Where a fingertip's sensor wires enter the palm, the palm shell has an open slot. Something must fill it and hold the wires, so that the finger's motion doesn't tug at the plug inside.

Measured from the gearbox's flat front face, the slot runs 7.1 mm forward. It is 4.6 mm wide at the gearbox and 4 mm at its front end, where the corners have 1 mm radius. The shell wall is 1.5 mm thick.

The lead is four fine wires twisted together, about 1.4 mm across. It must pass 4.8 mm from the gearbox. It is run after this part is on, and must be laid in from the side, not pushed through a closed hole. The shell slides on afterwards. Dry, indoors, some dust; 4,000 a year, and it should cost next to nothing.

A flat piece of rubber does this, and at 4,000 a year a water jet cuts it from NBR sheet for pennies, with no mould. A steel-rule die won't do: the slit would need two rules 0.6 mm apart, and the sliver of rubber between them, 2 mm deep, would jam.

Its outline is the slot's own: 4.6 mm wide at the gearbox, 4 mm at the front, with the same rounded corners, so the shell closes round it. The sheet is 2 mm thick, a little more than the shell's 1.5 mm wall, which leaves no open edge.

The hole is 1.3 mm across, slightly under the bundle, and the rubber grips the wires there. A 0.6 mm slit runs from the hole to the front edge, so the lead is laid in from the side. The slit is wide enough to cut cleanly and narrower than the bundle. The straight rear edge is bonded to the gearbox, which holds the piece while the shell goes on.

The part in build123d (millimetres):

```python
"""Wire grommet. Grips a finger's sensor lead, which is laid in through the slit, and fills the lead's slot in the palm shell.
Y points forward; the gearbox's front face is at y = 6.2, where the rear edge lies."""

from build123d import *

KNUCKLE_Y = 7.5
TAIL_Y = (-5.3, -1.3)
WIRE_SLOT = (2, 13.3)
GROMMET_Y = 11
GROMMET_T = 2
GROMMET_BORE = 1.3
GROMMET_SLIT = 0.6
GROMMET_HALF = [(WIRE_SLOT[0] + 0.3, KNUCKLE_Y + TAIL_Y[1], 0), (*WIRE_SLOT, 1), (GROMMET_SLIT / 2, WIRE_SLOT[1], 0), (GROMMET_SLIT / 2, GROMMET_Y + GROMMET_BORE / 2, 0),
                (GROMMET_BORE / 2, GROMMET_Y + GROMMET_SLIT / 2, 0), (GROMMET_BORE / 2, GROMMET_Y - GROMMET_BORE / 2, 0.6)]


def profile(plane, corners):
    """A polygon on a plane; a corner (u, v, r) is rounded with r."""
    with BuildSketch() as sketch:
        Polygon(*[c[:2] for c in corners], align=None)
        for u, v, r in (c for c in corners if len(c) > 2 and c[2]):
            fillet(sketch.vertices().sort_by_distance((u, v, 0))[0], r)
    return plane * sketch.sketch


def both_sides(corners):
    """A symmetric outline from its right half."""
    return corners + [(-c[0], *c[1:]) for c in reversed(corners)]


with BuildPart() as grommet:
    extrude(profile(Plane.XY, both_sides(GROMMET_HALF)), GROMMET_T, dir=(0, 0, 1))

result = grommet.part
```
